Solder wire of 0.9 mm reaches a robot's iron through a plastic tube, then a steel needle. One piece has to join the two, so that the wire never catches. Distances are from the joint, along the wire.

- Needle: 1.6 mm outside, 1.25 mm bore, from 5 to 28 mm. It must stay fixed although the iron beside it is at 400 °C.
- Tube: 3 mm outside, 1.2 mm bore, arriving from the rear, and replaceable.
- A clamp with a 5 mm bore grips the piece from 33 to 43 mm; its set screw presses at 38 mm.
- The wire may push with 15 N.
- Stay between 18 and 55 mm from the joint.
- Flux collects here.
- We need 200 a year.

The wire must meet no edge on its way forward. Behind the needle, therefore, sits a throat 1.2 mm wide and 3 mm long: as wide as the tube's bore, and narrower than the needle's 1.25 mm. The needle's end is hidden behind it. A cone leads from the 2.5 mm bore into the throat.

The needle goes 6 mm into a 1.65 mm bore. It is silver-soldered, as soft solder could melt so near the iron. Aluminium would not stand that torch, so the piece is turned from stainless 303, which also resists flux.

At the rear, an M3 thread 15 mm deep holds the plastic tube, which screws in and can be replaced. The outside is 4.96 mm for the 5 mm clamp, and the front tapers to 3 mm to keep clear of components. One weak spot remains: the set screw presses on a wall of only 1 mm over the tube, so it should be tightened lightly.

The part in build123d (millimetres):

```python
"""Needle holder. The needle goes in at the front, against a coned throat that is narrower than its bore and as wide as the tube's. The feed tube screws into the M3 thread at the back."""

from build123d import *

def outline(points, plane=Plane.XY):
    """A sketch through (x, y) corners; a third number rounds that corner."""
    with BuildSketch() as sketch:
        with BuildLine():
            Polyline(*[p[:2] for p in points], close=True)
        make_face()
        for p in points:
            if len(p) > 2:
                fillet(sketch.vertices().sort_by_distance((p[0], p[1], 0))[0], p[2])
    return plane * sketch.sketch


def turned(profile, mode=Mode.ADD):
    """Revolves a profile of (diameter, z) about z."""
    revolve(outline([(p[0] / 2, *p[1:]) for p in profile], Plane.XZ), Axis.Z, mode=mode)


NEEDLE_HOLDER = (5, 22, 48)
NEEDLE_Z = (5, 28)
TUBE_THREAD, TUBE_BORE, NEEDLE_THROAT = 15, 1.2, 3  # the feed tube, 3 x 1.2, screws into the needle holder

# each size of wire has its own holder and needle, of which this is the one for 0.9
(d, low, top), d_fit, throat = NEEDLE_HOLDER, NEEDLE_HOLDER[0] - 0.04, NEEDLE_Z[1] + NEEDLE_THROAT
with BuildPart() as holder:
    turned([(1.65, low), (3, low), (d_fit, low + 3), (d_fit, top - 0.3), (d - 0.6, top), (3, top), (3, top - TUBE_THREAD), (2.5, top - TUBE_THREAD),
            (2.5, throat + 0.4), (TUBE_BORE, throat), (TUBE_BORE, NEEDLE_Z[1]), (1.65, NEEDLE_Z[1])])

result = holder.part
```
